A 3 t plate clamp hangs from the hoist by this piece, which the rigger also pushes down by hand to open the jaws; outdoors, 5,000 a year. It swings through 143° on a rivet with a 17.8 mm journal, around a 16 mm thick link eye of 16 mm radius, between side plates 42 mm apart; the journal ends in a shoulder 15 mm from the middle plane at one side, with a 15 mm tip beyond to be spun over, and in a 120° countersunk head at the other. Folded away from the pad, with the jaws shut, the piece lies on the link's flat upper edge, 9 mm above the rivet's axis. The hook needs 90 mm length, and 70 mm width at its seat, the top may stand 250 mm above the rivet, and when a flat plate is raised the piece must lever against a round nose, drafted 10° from 11.7 mm radius at the side plates to 8 mm in the middle plane, centred 40 mm toward the pad and 44 mm below the rivet (jaws shut), putting up to 52 kN on the rivet.

Hook, lever and hinge call for three sections in one piece, so it is drop forged in 42CrMo4 with its parting in the middle plane, hardened to about 39 HRC and painted.

The eye is pear shaped, 77 by 104 mm inside and 15 mm thick. Its top stands 212 mm above the rivet. The shank swells to 36 mm, which leaves 3 mm to each side plate, and carries a heel that reaches the nose when the pull comes from the side.

The foot is a fork. Its slot is milled 17.2 mm wide for the 16 mm link and leaves cheeks 9.4 mm thick. One cheek is bored right through for the journal; the other has a seat 6.4 mm deep, so the hard journal carries the load in both and the soft tip only holds. Beside the seat a cheek keeps roughly 105 mm², which 26 kN loads to about 250 MPa. Both cheeks are bored together and countersunk, to keep the rivet's ends low.

CAD program (FreeCAD, mm):

```python
"""Shackle, drawn folded: the rivet's axis is Z, and the top of the eye points to -X."""

from math import asin, atan2, copysign, cos, degrees, radians, sin, tan
import FreeCAD as App
import Part
from FreeCAD import Vector


def polar(radius, angle):
    return Vector(radius * cos(radians(angle)), radius * sin(radians(angle)), 0)


PLAY = 0.2
RIVET_BORE, RIVET_END = 18, 15  # the link eye's bore, in which the journal runs, and the hole for the soft tip beyond the shoulder
JOURNAL_D = RIVET_BORE - PLAY
JOURNAL_END, STEP_R = 15, 0.5  # the hard journal passes both shear planes and fits both cheeks, H7/h6
HEAD_LIP = 3
HEAD_ANGLE = 120
CORE, SIDE_PLAY, CHEEK = 8, 0.6, 18  # half the link eye, the play at each side of it, and half the fork
SLOT = CORE + SIDE_PLAY
STEEP_DRAFT = 10
RIM_SLOPE = 30
EYE_FACE, EYE_EDGE, FORK_R, FLASH_TRIM = 7.5, 2.5, 17, 0.3
REST = 9  # the height above the rivet's axis at which the folded shackle lies on the link
EYE = [(-149, 10.5, 38.5), (-98, 11.5, 15)]
SHACKLE = [(-152, 10.5, 60.5), (-95, -1, 20), (-55, REST - 12, -12), (-28, REST - 10, -10), (0, 0, FORK_R),
           (46.5, 62, -60), (-20, 63, 6), (-67, 53, -15)]
SHANK_END = -75  # the foot of the shoulder between eye and shank
SHOULDER_SLOPE, SHOULDER_EDGE, SHOULDER_ROOT = 50, 6, 10
PANELS, PANEL_SIZE, PANEL_DEPTH = [(-52, 26), (-36, 27)], (10, 20, 2), 0.6  # sunk for the batch marks
SLOT_FLOOR, SLOT_ANGLE, SLOT_LENGTH = 22, 22, 84


def belt(circles, inset=0, z=0):
    """A wire of arcs of the circles and the tangents between them, moved inward by the inset."""
    circles = [(x, y, r - inset) for x, y, r in circles]
    following = circles[1:] + circles[:1]
    runs = []
    for (x0, y0, r0), (x1, y1, r1) in zip(circles, following):
        step = Vector(x1 - x0, y1 - y0, 0)
        out = degrees(atan2(step.y, step.x) + asin((r0 - r1) / step.Length)) - 90
        runs.append((Vector(x0, y0, z) + polar(r0, out), Vector(x1, y1, z) + polar(r1, out), out))
    edges = []
    for (a, b, out), (c, _, next_out), (x, y, r) in zip(runs, runs[1:] + runs[:1], following):
        turn = (next_out - out) % copysign(360, r)  # a negative radius turns clockwise
        middle = Vector(x, y, z) + polar(r, out + turn / 2)
        edges += [Part.LineSegment(a, b).toShape(), Part.Arc(b, middle, c).toShape()]
    return Part.Wire(edges)


def drafted(circles, height, angle):
    """The belt raised from the parting plane, with draft."""
    top = belt(circles, height * tan(radians(angle)), height)
    return Part.makeLoft([belt(circles), top], True, True)


def impression():
    """What one die forms: a plate with the raised shank, trimmed to the outline and rounded."""
    shank_top = SHANK_END + (CHEEK - EYE_FACE) * tan(radians(SHOULDER_SLOPE))
    profile = [(-300, 0), (300, 0), (300, CHEEK), (shank_top, CHEEK), (SHANK_END, EYE_FACE), (-300, EYE_FACE), (-300, 0)]
    plate = Part.Face(Part.makePolygon([Vector(x, -300, z) for x, z in profile])).extrude(Vector(0, 600, 0))
    for x, z, radius in ((SHANK_END, EYE_FACE, SHOULDER_ROOT), (shank_top, CHEEK, SHOULDER_EDGE)):
        corner = Vector(x, 0, z)
        edge = min(plate.Edges, key=lambda e: e.CenterOfMass.distanceToPoint(corner))
        plate = plate.makeFillet(radius, [edge])
    outline = drafted(SHACKLE, CHEEK + 1, STEEP_DRAFT).cut(drafted(EYE, CHEEK + 1, -STEEP_DRAFT))
    body = plate.common(outline)
    # the upper rims of the walls, without the lines across the shoulder
    rims = [e for e in body.Edges if e.BoundBox.ZMin > 1 and e.BoundBox.XLength > 0.01]
    return body.makeFillet(EYE_EDGE, rims)


def forged_shackle():
    half = impression()
    width, length, corner = PANEL_SIZE
    dx, dy = width / 2 - corner, length / 2 - corner
    for x, y in PANELS:
        corners = [(x - dx, y - dy, corner), (x + dx, y - dy, corner), (x + dx, y + dy, corner), (x - dx, y + dy, corner)]
        floor = belt(corners, PANEL_DEPTH * tan(radians(RIM_SLOPE)), CHEEK - PANEL_DEPTH)
        half = half.cut(Part.makeLoft([floor, belt(corners, 0, CHEEK)], True, True))
    whole = half.fuse(half.mirror(Vector(0, 0, 0), Vector(0, 0, 1)))
    # a flat band round the parting, where the flash is trimmed
    bottom, height = -CHEEK - 1, Vector(0, 0, 2 * (CHEEK + 1))
    outside = Part.Face(belt(SHACKLE, FLASH_TRIM, bottom)).extrude(height)
    inside = Part.Face(belt(EYE, -FLASH_TRIM, bottom)).extrude(height)
    return whole.common(outside.cut(inside))


def rivet_seat():
    """The counterbore for a journal, with a chamfer in its floor that clears the radius of the step."""
    sink = HEAD_LIP / tan(radians(HEAD_ANGLE / 2))  # the depth of the countersinks for the heads
    profile = [
        (0, -CHEEK),
        (JOURNAL_D / 2 + HEAD_LIP, -CHEEK),
        (JOURNAL_D / 2, -CHEEK + sink),
        (JOURNAL_D / 2, JOURNAL_END),
        (RIVET_END / 2 + STEP_R, JOURNAL_END),
        (RIVET_END / 2, JOURNAL_END + STEP_R),
        (RIVET_END / 2, CHEEK - sink),
        (RIVET_END / 2 + HEAD_LIP, CHEEK),
        (0, CHEEK),
        (0, -CHEEK),
    ]
    face = Part.Face(Part.makePolygon([Vector(x, 0, z) for x, z in profile]))
    return face.revolve(Vector(0, 0, 0), Vector(0, 0, 1), 360)


slot = Part.makeBox(SLOT_LENGTH, SLOT_LENGTH, 2 * SLOT, Vector(-SLOT_LENGTH / 2, SLOT_FLOOR - SLOT_LENGTH, -SLOT))
slot.rotate(Vector(0, 0, 0), Vector(0, 0, 1), SLOT_ANGLE)
part = forged_shackle().cut(slot)

result = part.cut(rivet_seat())
Part.show(result)
```
